A fan's plastic hub needs a spindle that turns in an oiled bronze sleeve of 3 mm bore at 1,700 rpm for 30,000 hours. Counting from the sleeve's rear end (0) toward the hub, the sleeve ends at 11 mm, a thrust ring of 2.9 mm bore fills 11 to 11.5 and must turn with the spindle, and the hub's plastic, moulded round the spindle, runs from 11.5 to 17 and must close over its end. Behind the sleeve a slit plastic washer, 2.4 mm bore and 0.5 mm thick, has to snap on between -1 and -0.4 and keep the rotor from lifting out, and a rubber plug lies at -4.6; the rotor weighs about 0.5 N, and 200,000 are made a year.

Long running in bronze calls for a hard, smooth, rustproof journal: stainless steel 420, turned from bar with its groove, knurled by rolling, hardened, then plunge-ground to 2.97 mm below the knurl. That leaves 0.03 mm for the oil film and holds the 2.9 mm thrust ring tight.

The spindle is 18 mm long. Its upper 4 mm sits in the hub under 1.5 mm of plastic, and a 3.5 mm knurl, 3.1 mm across, keys it against turning and pulling out. The knurl starts 0.5 mm inside the plastic, clear of the thrust ring.

The washer's groove is 0.6 mm wide and 2.3 mm in diameter, starting 1.5 mm from the tip. A 0.4 mm chamfer brings the tip to 2.17 mm, so it enters the 2.4 mm washer and spreads it. The tip stays 2.1 mm clear of the plug.

CAD program (CadQuery, mm):

```python
"""Shaft. z rises toward the hub from the rear tip, which lies 2.5 mm behind the sleeve's rear end."""

import cadquery as cq

SHAFT_D = 2.97
SHAFT_L = 18
SHAFT_CHAMFER = 0.4
SHAFT_GROOVE_D, SHAFT_GROOVE_Z, SHAFT_GROOVE_W = 2.3, 1.5, 0.6
KNURL_D, KNURL_L = 3.1, 3.5
SLEEVE_D = 8

groove = (
    cq.Workplane("XY", origin=(0, 0, SHAFT_GROOVE_Z))
    .circle(SLEEVE_D / 2)
    .circle(SHAFT_GROOVE_D / 2)
    .extrude(SHAFT_GROOVE_W)
)

result = (
    cq.Workplane("XY")
    .circle(SHAFT_D / 2)
    .extrude(SHAFT_L)
    .faces("<Z")
    .edges()
    .chamfer(SHAFT_CHAMFER)
    .faces(">Z")
    .workplane()
    .circle(KNURL_D / 2)
    .extrude(-KNURL_L)
    .cut(groove)
)
```
